When a robotic thumb's drive pushes it open against a load, the drive screw is forced back toward the motor, which must not feel it. This part shuts the screw's flange in the drive's bronze housing. From the motor's face inward, the housing has an M10 x 0.5 thread to 2.1 mm, then a 9.5 mm bore to a step at 2.9 mm, where the bore narrows to 9.03 mm. The screw's 5.47 mm hub runs from 0.2 to 2 mm, and its flange, 7.4 mm across, from 2 to 3 mm, against a thrust bearing. The flange needs 0.05 mm of play. The push reaches 151 N while the screw turns, greased. The motor covers the outer face completely, and the part must be removable; 300 a year.

The flange rubs on this part under load, so it is phosphor bronze, turned, threaded and bored in one chucking.

The play has to come out right without adjustment. A skirt, 9.4 mm outside and 7.8 mm inside, reaches round the flange and seats on the housing's step at 2.9 mm. The rubbing face lies at 1.95 mm, so screwing the gland home sets the 0.05 mm by itself. The skirt leaves 0.2 mm round the flange.

The rubbing ring, between the 5.53 mm bore and the flange's rim, has 19 mm², so 151 N gives 8 MPa. Nearly four turns of thread carry the same force at about 5 MPa. To open the thumb, the screw turns the way that unscrews the gland, and at a friction of 0.12 its flange drags on the ring with about 59 N mm. So the thread is degreased and goes in with removable threadlocker, kept off the rubbing face.

With the motor against it, nothing may stand proud. Two holes for a pin spanner, 1 mm across, are sunk in the outer face. They stop at 1.2 mm, which leaves 0.75 mm behind them and the rubbing face unbroken.

The part in CadQuery (millimetres):

```python
"""Thumb gland. Screwed home on its skirt, it shuts the screw's flange in the housing, so that no thrust reaches the motor."""

import cadquery as cq

RUNNING = 0.03
END_PLAY = 0.05
SPANNER_HOLES = (-3.7, 3.7)
THUMB_SCREW_HEAD = 3
THUMB_FLANGE_D = 7.4
THUMB_FLANGE = 1
THUMB_HUB_D = 5.5
THUMB_GLAND_D = 10
THUMB_GLAND_LENGTH = THUMB_SCREW_HEAD - THUMB_FLANGE - END_PLAY
THUMB_GLAND_SKIRT_D = 9.4
THUMB_GLAND_SEAT = 2.9
THUMB_SPANNER_HOLE = (1, 1.2)  # diameter and depth


def thumb_gland_profile():
    r, skirt, cup, bore = THUMB_GLAND_D / 2, THUMB_GLAND_SKIRT_D / 2, THUMB_FLANGE_D / 2 + 0.2, (THUMB_HUB_D + RUNNING) / 2
    return [(cup, THUMB_GLAND_SEAT), (skirt, THUMB_GLAND_SEAT), (skirt, THUMB_GLAND_LENGTH + 0.1), (r, THUMB_GLAND_LENGTH), (r, 0), (bore, 0), (bore, THUMB_GLAND_LENGTH), (cup, THUMB_GLAND_LENGTH)]


d, depth = THUMB_SPANNER_HOLE
gland = cq.Workplane("XZ").polyline(thumb_gland_profile()).close().revolve(360, (0, 0, 0), (0, 1, 0))
spanner_holes = cq.Workplane("XY").pushPoints([(x, 0) for x in SPANNER_HOLES]).circle(d / 2).extrude(depth)

result = gland.cut(spanner_holes)
```
